The slide-in battery of a toy quadcopter needs its floor: it carries the contents, closes the case and latches the pack. In mm, x tailward, z up, y from the centreline:

- Outline: x −20.7 to 33.7; 20.2 wide, 22.5 behind x 29.4. The underside slides at z 10.6; the case, walls 1.1, is welded on at z 11.8.
- Cell: 40.5 × 17.5 × 8.5, x −9.25 to 31.25, underside z 12.9, with a soft pad 1 thick when squeezed at its front.
- Charge board: 7.9 × 17.8, centred at x −15.5, underside z 15.3. Below it a socket, 5 long and 6 wide, starts at the pack's nose and takes the plugging force. It has a collar 8.4 wide from x −19.4 to −18.4. At the floor the case's nose is open from y −4.7 to 7.7, for this socket and the charging socket above it; the base closes what is left beside this socket.
- Craft: the floor, of ABS, ends in a sill from x 31.3 to 32.4, top z 10.6, whose outer face slopes forward as it goes down, 38° from upright. Ahead of it there is free depth below between y ±8.3.

It must hold in flight and come out by hand, without tools, at no more than 15 N. 100,000 a year.

A latch cut from the floor itself costs no extra piece, so the base is a 1.2 mm ABS plate with a tongue between slits. The tongue is 13.4 mm long and 13 mm wide, and a 0.6 mm barb under its end drops behind the sill.

The barb sits 12 mm from the root. Lifting it takes 3 × 2300 × 1.87 × 0.6 / 12³ = 4.5 N and strains the plastic by about 0.75%, which ABS bears many times. The holding ramp climbs 0.6 in 1.5 mm, or 22°, and the bent tongue tilts it by 4° more. ABS rubs on ABS with a coefficient of up to about 0.6, or 31°, so the pull is at most about 4.5 × tan 57° = 7 N, which leaves room for the plug's grip. A barb 1.0 mm high would take 7.5 N to lift, on a ramp of 34° that tilts by 7° more: the pull could reach 7.5 × tan 72° = 23 N, and miss the limit of 15 N by 8 N. At a coefficient of 0.3 the 0.6 mm barb still holds about 4 N, many times the pack's weight. A lip under the tail gives a fingernail its grip. As the barb passes the sill, the tongue's tip rises by 0.7 mm, short of the cell 1.1 mm above it. The tip is bevelled by nearly 0.4 mm, so that it meets the cell almost flat if a finger presses it in on a loose pack.

Rails 1.1 mm high carry the cell clear of the tongue. A bulkhead takes the cell's push, and the charge board's rests brace it. Stops hold the socket against plugging, and posts hold its collar against unplugging. Everything stands upright on the plate, so no slide is needed. The weld is ultrasonic. A flat joint would melt unevenly, so a sharp ridge 0.3 mm high and 0.4 mm wide runs along the plate under the middle of the case's rim, and melts into a film about 0.06 mm thick. It stops at the opening in the case's nose, where the socket lies on the plate.

The part in CadQuery (millimetres):

```python
"""Battery base. ."""

import math
import cadquery as cq

LEAST_DRAFT = 0.6
PACK_X, PACK_END_HALF, PACK_Z, PACK_CORNER = (-20.7, 33.7), 11.25, (10.6, 23.2), 1.6
PACK_HALF, PACK_STEP_X, PACK_NOSE, PACK_LEAD_IN, CASE_T, BASE_T = 10.1, 29.4, 1.5, 0.8, 1.1, 1.2  # inside the craft
CELL, CELL_X, CELL_Z = (40.5, 17.5, 8.5), 11, 12.9  # 851738 pouch at its largest, with its protection circuit
CELL_PAD_GAP = 1
BULKHEAD_TOP = 19
LATCH_X, LATCH_HALF, LATCH_SLIT, BARB = (17.8, 31.25), 6.5, 1, 0.6
BARB_RAMP, BARB_CREST, BARB_LEAD_IN = 1.5, 0.3, 2.2  # along the tongue, from its tip
PULL_LIP = (1.2, 12, 1.1)
RIDGE_W, RIDGE_H, RIDGE_ANGLE = 0.4, 0.3, 30  # energy director of the case's weld
CONNECTOR = (5, 6, 3.5)
CHARGE_LED_Y = 6.4
USB = (5, 7.5, 2.6)
PACK_FLOOR = PACK_Z[0] + BASE_T
CHARGE_Z = PACK_FLOOR + CONNECTOR[2]
CELL_FRONT, CELL_REAR = CELL_X - CELL[0] / 2, CELL_X + CELL[0] / 2


def both_sides(half):
    return [*half, *((x, -y) for x, y in reversed(half))]


def grown(points, by):
    """An anticlockwise polygon with every side moved outward."""
    up = cq.Vector(0, 0, 1)
    normals = [(cq.Vector(*b) - cq.Vector(*a)).normalized().cross(up) for a, b in zip(points, points[1:] + points[:1])]
    return [(cq.Vector(*p) + (m + n) * (by / (1 + m.dot(n)))).toTuple()[:2] for p, m, n in zip(points, normals[-1:] + normals, normals)]


def block(x0, x1, y0, y1, root, tip, angle=0):
    """A rectangle extruded from the height root up to the height tip, narrowing as it goes."""
    return (
        cq.Workplane("XY", origin=(0, 0, root))
        .moveTo((x0 + x1) / 2, (y0 + y1) / 2)
        .rect(x1 - x0, y1 - y0)
        .extrude(tip - root, taper=angle)
    )


def frustum(points, root, tip, angle):
    """A polygon raised from the height root to the height tip, narrowing as it goes; a negative angle widens it."""
    bottom = [(x, y, root) for x, y in points]
    top = [(x, y, tip) for x, y in grown(points, -(tip - root) * math.tan(math.radians(angle)))]
    sides = [
        [a, b, c, d]
        for a, b, c, d in zip(bottom, bottom[1:] + bottom[:1], top[1:] + top[:1], top)
    ]
    faces = [cq.Face.makeFromWires(cq.Wire.makePolygon(outline, close=True)) for outline in (bottom, top, *sides)]
    return cq.Workplane(obj=cq.Solid.makeSolid(cq.Shell.makeShell(faces)))


def across(profile, half=40):
    """A side profile (x, z) extruded to both sides."""
    return cq.Workplane("XZ").polyline(profile).close().extrude(half, both=True)


def pack_plan(inset):
    front, rear = PACK_X
    half = [(rear, PACK_END_HALF - PACK_CORNER), (rear - PACK_CORNER, PACK_END_HALF), (PACK_STEP_X, PACK_END_HALF), (PACK_STEP_X + PACK_HALF - PACK_END_HALF, PACK_HALF),
            (front + PACK_NOSE, PACK_HALF), (front, PACK_HALF - PACK_NOSE)]
    return grown(both_sides(half), -inset)


NOSE_OPENING = (-USB[1] / 2 - 0.55, CHARGE_LED_Y + 0.9)


def weld_ridge():
    """The energy director under the case's rim, as moulded; it leaves the opening in the case's nose free."""
    top = PACK_FLOOR + RIDGE_H
    return (
        frustum(pack_plan((CASE_T - RIDGE_W) / 2), PACK_FLOOR, top, RIDGE_ANGLE)
        .cut(frustum(pack_plan((CASE_T + RIDGE_W) / 2), PACK_FLOOR, top, -RIDGE_ANGLE))
        .cut(block(PACK_X[0], PACK_X[0] + CASE_T, NOSE_OPENING[0] - 0.6, NOSE_OPENING[1] + 0.6, PACK_FLOOR, CHARGE_Z))
    )


def nose_lead_in(z, inward):
    front = PACK_X[0]
    return across([(front - 0.2, z - inward * 0.2), (front + PACK_LEAD_IN + 0.2, z - inward * 0.2), (front - 0.2, z + inward * (PACK_LEAD_IN + 0.2))])


def latch_relief():
    """The tongue's tip is bevelled, so that it meets the cell almost flat if a finger presses it in."""
    tip = LATCH_X[1]
    return across([(tip - 3, PACK_FLOOR), (tip + 0.2, PACK_FLOOR - 0.4), (tip + 0.3, PACK_FLOOR + 0.1)], LATCH_HALF + 0.2)


(root, tip), front = LATCH_X, PACK_X[0]
lip, bulkhead = PACK_HALF - CASE_T - 0.1, CELL_FRONT - CELL_PAD_GAP
base = (
    cq.Workplane("XY", origin=(0, 0, PACK_Z[0]))
    .polyline(pack_plan(0))
    .close()
    .extrude(BASE_T)
    .cut(nose_lead_in(PACK_Z[0], 1))
    .union(weld_ridge())
)

# Rails that locate the case and carry the cell; the cell's bulkhead, braced by the charge board's rests
base = (
    base
    .union(block(bulkhead - 0.5, CELL_REAR - 0.4, LATCH_HALF + LATCH_SLIT + 0.1, lip, PACK_FLOOR, CELL_Z).mirror("XZ", union=True))
    .union(block(bulkhead - 0.5, root - 1, 3.5, 3.5 + BASE_T, PACK_FLOOR, CELL_Z).mirror("XZ", union=True))
    .union(block(bulkhead - BASE_T - 0.05, bulkhead, 0.1 - lip, lip - 0.1, PACK_FLOOR, BULKHEAD_TOP, LEAST_DRAFT))
    .union(block(front + 2.2, bulkhead - 0.5, lip - BASE_T - 0.05, lip - 0.05, PACK_FLOOR, CHARGE_Z, LEAST_DRAFT).mirror("XZ", union=True))
)

# The socket lies between two posts, which close the case's opening, and before two stops
socket_end, socket_half = front + CONNECTOR[0] + 0.05, CONNECTOR[1] / 2 + 0.05
for y0, y1 in ((NOSE_OPENING[0] - 0.05, -socket_half), (socket_half, NOSE_OPENING[1] + 0.05)):
    base = base.union(block(front + 0.05, front + BASE_T + 0.05, y0, y1, PACK_FLOOR, CHARGE_Z - 0.05, LEAST_DRAFT))
base = base.union(block(socket_end, socket_end + BASE_T, 2.1, 4, PACK_FLOOR, PACK_FLOOR + 2.5).mirror("XZ", union=True))

# Latch tongue with its barb
slit = block(root, tip + LATCH_SLIT, -LATCH_HALF - LATCH_SLIT, LATCH_HALF + LATCH_SLIT, PACK_Z[0], PACK_FLOOR).cut(
    block(root, tip, -LATCH_HALF, LATCH_HALF, PACK_Z[0], PACK_FLOOR)
)
crest, heel = tip - BARB_RAMP, tip - BARB_RAMP - BARB_CREST
barb = across([(tip, PACK_Z[0]), (crest, PACK_Z[0] - BARB), (heel, PACK_Z[0] - BARB), (heel - BARB_LEAD_IN, PACK_Z[0])], LATCH_HALF - 0.5)
base = base.cut(slit).union(barb).cut(latch_relief())

# for a fingernail
pull_lip = cq.Workplane("XY").box(*PULL_LIP).translate((PACK_X[1] - PULL_LIP[0] / 2, 0, PACK_Z[0] - PULL_LIP[2] / 2))
base = base.union(pull_lip)

result = base
```
